- Two places in a change-gear train need a fixed axle for a bronze sleeve with two gears on it, side by side.
- Sleeve: bore 20 mm, 64 mm long, 35 mm outside. It turns at up to about 500 rpm. The gears' inner face runs 10 mm in front of the mounting face.
- First place: a boss 60 mm across with an M20 hole, whose first 8 mm are bored clear to 21 mm. The hole's thread ends no less than 25 mm deep.
- Second place: a slotted arm, slot 21 mm wide, with an M20 nut lying 10 to 24 mm behind the face. Here the axle is moved along the slot to set the mesh.
- A 55 mm washer on the free end retains the gears, which the operator changes often.
- Load at each gear's middle, 15 and 47 mm from the inner face: 100 N m (estimate) / 0.072 m = 1.4 kN.
- 120 a year.

The stud must fit boss and slot alike, so its M20 end is made to suit both. The thread starts 5 mm behind the collar and ends at 24 mm. It engages 16 mm in the boss and passes through the slot's 10 mm lip into the full 14 mm of the nut. A 16 mm neck lets the threading tool run out.

The 50 mm collar is 10 mm thick. It sets the gears' distance from the wall and spans the 21 mm slot, and two flats of 46 mm take a spanner.

The journal is 19.94 mm in diameter and 64.3 mm long. The washer clamps on its end, so the sleeve keeps 0.3 mm of play and turns freely. At the collar the gears bend it with 1.39 kN x (15 + 47) mm = 86 N m, or about 121 MPa in the relief groove there.

It is turned from 42CrMo4, hardened, and ground on the journal, so that wear falls on the bronze sleeve. An M12 thread in the end takes the washer's screw.

A grinding wheel can't produce a sharp corner, so the journal has a relief groove 2 mm wide and 0.3 mm deep against the collar. Without it, a radius of 0.5 mm left there would hold the sharp edge of the sleeve's bore 0.33 mm off the collar, and so take up all of its 0.3 mm of play.

The model, in OpenSCAD:

```openscad
// Gear stud. z = 0 is the collar's front, where the gears' inner face runs; the mounting face is at z = -10, and the free end points to +z.

$fn = 96;

RUN = 0.06;
CHANGE_WIDTH = 32;
SIDES = [-1, 1];
RELIEF = [2, 0.3];  // groove for the grinding wheel at the collar: width and depth

end = 2 * CHANGE_WIDTH + 0.3;
start = -34;
edge = 1;
eps = 0.01;

// A profile of (radius, z) turned about z.
module revolved(profile) {
    rotate_extrude() polygon(profile);
}

// The tapped hole for the screw of an end washer.
module end_thread(d, face) {
    depth = max(2.25 * d, 27);
    translate([0, 0, face - depth]) cylinder(d = d, h = depth + eps);
}

module gear_stud() {
    r = (20 - RUN) / 2;
    difference() {
        revolved([
            [0, start],
            [10 - edge, start], [10, start + edge],
            [10, -15], [8, -15],
            [8, -10], [25, -10],
            [25, 0], [r - RELIEF[1], 0],
            [r - RELIEF[1], RELIEF[0]], [r, RELIEF[0]],
            [r, end - edge], [r - edge, end],
            [0, end]
        ]);
        for (s = SIDES)
            translate([-30, s > 0 ? 23 : -30, -10 - eps])
                cube([60, 7, 10 + 2 * eps]);
        end_thread(12, end);
    }
}

gear_stud();
```
